A robot mower's battery goes in from below through an opening 42 x 148 mm, with 6 mm corner radii. A screwed hatch covers it, and we need the seal between the two. Take the middle of the opening as datum.

With the hatch tight, its ribs stand 2.6 mm from the flat face round the opening. Solid stops set that gap, so the screws can't close it further. The ribs are 2 to 2.6 mm thick and run about 24 to 26 mm from the middle on the long sides and 77 mm on the short ones. Nothing may reach beyond 54 x 164 mm, or into the opening, where the pack slides past. The mower is hosed down to IP66. The hatch comes off whenever the battery is changed, and the seal should stay on it. 60,000 a year.

The gap is fixed at 2.6 mm, so the seal has to be soft enough for six or so small screws to close it over a rib line some 400 mm long. I use closed-cell EPDM sponge, 4 mm thick. It is squeezed by 1.4 mm, or 35%, which takes up the unevenness of two moulded faces and leaves the foam able to recover.

The frame is 53 x 159 mm outside and 4.5 mm wide. That leaves an opening of 44 x 150, clear of the battery's way by 1 mm on every side, and lets at least 2 mm of every rib bear on the sponge. Corners are 6 mm outside and 4 mm inside, so the strip doesn't thin there.

Flat sheet cut on a steel-rule die gives the whole ring without a joint. Adhesive on one side keeps it on the hatch.

CAD program (build123d, mm):

```python
"""Hatch gasket."""

import math
from build123d import *

GASKET_SIZE = (53, 159)
GASKET_W = 4.5


def box(x0, x1, y0, y1, r=0):
    return [(x0, y0, r), (x1, y0, r), (x1, y1, r), (x0, y1, r)]


def centred(at, size, r=0):
    return box(at[0] - size[0] / 2, at[0] + size[0] / 2, at[1] - size[1] / 2, at[1] + size[1] / 2, r)


def outline(corners, z=0, grow=0):
    """A closed outline through corners (x, y) or (x, y, radius), grown outward."""
    if sum(p[0] * q[1] - q[0] * p[1] for p, q in zip(corners, corners[1:] + corners[:1])) < 0:
        corners = corners[::-1]
    points, bends = [Vector(c[0], c[1], z) for c in corners], []
    for k, (point, corner) in enumerate(zip(points, corners)):
        u, v = (point - points[k - 1]).normalized(), (points[(k + 1) % len(points)] - point).normalized()
        turn = math.atan2(u.cross(v).Z, u.dot(v))
        point += Vector(u.Y + v.Y, -u.X - v.X) * (grow / (1 + u.dot(v)))
        r = max(corner[2] + (grow if turn > 0 else -grow), 0.3) if corner[2:] and corner[2] else 0
        leg = r * math.tan(abs(turn) / 2)
        bends.append((point - u * leg, point + (v - u).normalized() * (r / math.cos(turn / 2) - r), point + v * leg) if r else (point,))
    edges = []
    for bend, following in zip(bends, bends[1:] + bends[:1]):
        edges += [Edge.make_three_point_arc(*bend)] if len(bend) > 1 else []
        edges.append(Edge.make_line(bend[-1], following[0]))
    return Wire(edges)


HATCH_GASKET = centred((0, 0), GASKET_SIZE, 6), centred((0, 0), [side - 2 * GASKET_W for side in GASKET_SIZE], 4), 4


def frame_gasket(outer, inner, thick):
    with BuildPart() as gasket:
        with BuildSketch():
            add(Face(outline(outer)))
            add(Face(outline(inner)), mode=Mode.SUBTRACT)
        extrude(amount=thick)
    return gasket.part


result = frame_gasket(*HATCH_GASKET)
```
